This part travels sideways and guides a vertical arm; 150 a year, indoors. Heights are from the midpoint of two horizontal 10 mm shafts at ±87, whose axes lie 9 mm behind its rear face. Grooved rollers with M8 studs run outside the shafts, 18.5 mm from their axes. The arm has two 6 mm rods at ±11.5 across, 10.5 mm ahead of its front face; their rollers, also on M8 studs, run 14 mm outside them and can use heights from -100 to -280. A bearing, 19 mm in diameter and 5 mm wide, drives the part sideways with up to 188 N while moving from -41 to 44.7. A stop tongue below it must meet a hard end at -67.6. Buffers 10 mm long with M3 × 8 studs, at heights ±65, meet end stops 65 mm from the middle. Accelerating tilts the part with 10 N m.

All eight rollers have to agree, so I want their stud holes in one plate and reamed in one clamping. It is milled from aluminium tooling plate, 110 × 364 × 6 mm. The width follows from the end stops less the buffers, and 6 mm covers the 5 mm bearing.

The upper studs stand 92 mm apart and the lower ones 84 mm. A tilt of 10 N m then puts about 110 N on two diagonal rollers. The arm's rollers sit at -165 and -239, 74 mm apart.

The bearing drives the plate through a vertical slot. I hard anodise it, since the bearing rolls on the flanks, and mill the slot to 19.08 mm so that about 0.05 mm of play remains under the coat. The slot's round top at 60 leaves nearly 6 mm above the bearing. Its flat bottom at -67.6 is the hard stop.

M3 threads in the edges take the buffers. The stud holes and these threads are masked, since the coat would take about 0.06 mm off the threads' pitch diameter and could bind the studs.

The model, in FreeCAD:

```python
"""Carriage plate, drawn lying flat: heights run along y from the shafts' midpoint, and z runs from the rear face at 0 to the front."""

import math

import FreeCAD as App
import Part
from FreeCAD import Vector

LEAD_IN = 0.5
PITCH = {3: 0.5, 4: 0.7, 5: 0.8, 6: 1, 8: 1.25}
RUN_OUT = 1.5  # pitches of core hole under a blind thread
BACK_BOTTOM = -76
SHAFT_V = 87
BUFFER_L = 10
BUFFER_V = 65
BUFFER_NUT_H = 2.4
LEDGE_BUFFER_TOP = BACK_BOTTOM + BUFFER_NUT_H + BUFFER_L
BEARINGS = {"6000": (10, 15.1, 26, 8), "6900": (10, 13.8, 22, 6), "6800": (10, 12.9, 19, 5)}  # bore, inner ring, outside, width
ROLLER_D = BEARINGS["6800"][2]
BUFFER_STROKE = 4
CARRIAGE_W = 110
CARRIAGE_TOP = 116
CARRIAGE_BOTTOM = -248
CARRIAGE_T = 6
CARRIAGE_CORNER = 3
PIN_SLOT_W, PIN_SLOT_TOP = ROLLER_D + 0.08, 60  # as milled: the hard coat on its flanks takes 0.03 of the play
PIN_SLOT_BOTTOM, PIN_SLOT_CORNER = LEDGE_BUFFER_TOP - BUFFER_STROKE, 5.5  # the hard stop
X_ROLLER_REACH = 18.5
X_STUDS = [(x, SHAFT_V + X_ROLLER_REACH) for x in (-46, 46)]
X_ECCENTRICS = [(x, -SHAFT_V - X_ROLLER_REACH) for x in (-42, 42)]
ROD_X = 11.5
Z_ROLLER_REACH = 14
Z_ROWS = (-165, -239)
Z_STUDS = [(-ROD_X - Z_ROLLER_REACH, v) for v in Z_ROWS]
Z_ECCENTRICS = [(ROD_X + Z_ROLLER_REACH, v) for v in Z_ROWS]
STUD_D, BUFFER_TAP = 8, 9
DOWN = Vector(0, 0, -1)


def on_top(z, points):
    return [Vector(x, y, z) for x, y in points]


def bore(places, direction, d, depth):
    return [Part.makeCylinder(d / 2, depth, p, direction) for p in places]


def seat(places, direction, d, depth):
    """A bored or reamed hole with a lead-in."""
    lead_ins = [Part.makeCone(d / 2 + LEAD_IN, d / 2, LEAD_IN, p, direction) for p in places]
    return bore(places, direction, d, depth) + lead_ins


def blind_thread(places, direction, size, depth):
    core = bore(places, direction, size - PITCH[size], depth + RUN_OUT * PITCH[size])
    return bore(places, direction, size, depth) + core


def round_topped(width, bottom, top, corner):
    r = width / 2
    k = corner * (1 - math.sqrt(0.5))  # from the sharp corner to the middle of its arc, in x and in y
    left_flank = Vector(-r, top - r, 0)
    left_side = Vector(-r, bottom + corner, 0)
    left_end = Vector(-r + corner, bottom, 0)
    right_end = Vector(r - corner, bottom, 0)
    right_side = Vector(r, bottom + corner, 0)
    right_flank = Vector(r, top - r, 0)
    outline = [
        Part.LineSegment(left_flank, left_side),
        Part.Arc(left_side, Vector(-r + k, bottom + k, 0), left_end),
        Part.LineSegment(left_end, right_end),
        Part.Arc(right_end, Vector(r - k, bottom + k, 0), right_side),
        Part.LineSegment(right_side, right_flank),
        Part.Arc(right_flank, Vector(0, top, 0), left_flank),
    ]
    return Part.Face(Part.Wire([g.toShape() for g in outline]))


def pin_slot():
    """The bearing drives the plate by these flanks."""
    return round_topped(PIN_SLOT_W, PIN_SLOT_BOTTOM, PIN_SLOT_TOP, PIN_SLOT_CORNER)


plate = Part.makeBox(CARRIAGE_W, CARRIAGE_TOP - CARRIAGE_BOTTOM, CARRIAGE_T, Vector(-CARRIAGE_W / 2, CARRIAGE_BOTTOM, 0))
plate = plate.makeFillet(CARRIAGE_CORNER, [e for e in plate.Edges if e.BoundBox.ZLength > CARRIAGE_T / 2])
plate = plate.cut(pin_slot().extrude(Vector(0, 0, CARRIAGE_T)))

# the slot's rim on the rear face
rim = [
    e for e in plate.Edges
    if e.CenterOfMass.z < 0.01 and abs(e.CenterOfMass.x) < PIN_SLOT_W and abs(e.CenterOfMass.y) < SHAFT_V
]
plate = plate.makeChamfer(LEAD_IN, rim)

holes = seat(on_top(CARRIAGE_T, X_STUDS + X_ECCENTRICS + Z_STUDS + Z_ECCENTRICS), DOWN, STUD_D, CARRIAGE_T)
for s in (-1, 1):
    places = [Vector(s * CARRIAGE_W / 2, v, CARRIAGE_T / 2) for v in (-BUFFER_V, BUFFER_V)]
    holes += blind_thread(places, Vector(-s, 0, 0), 3, BUFFER_TAP)

result = plate.cut(holes).removeSplitter()
Part.show(result)
```
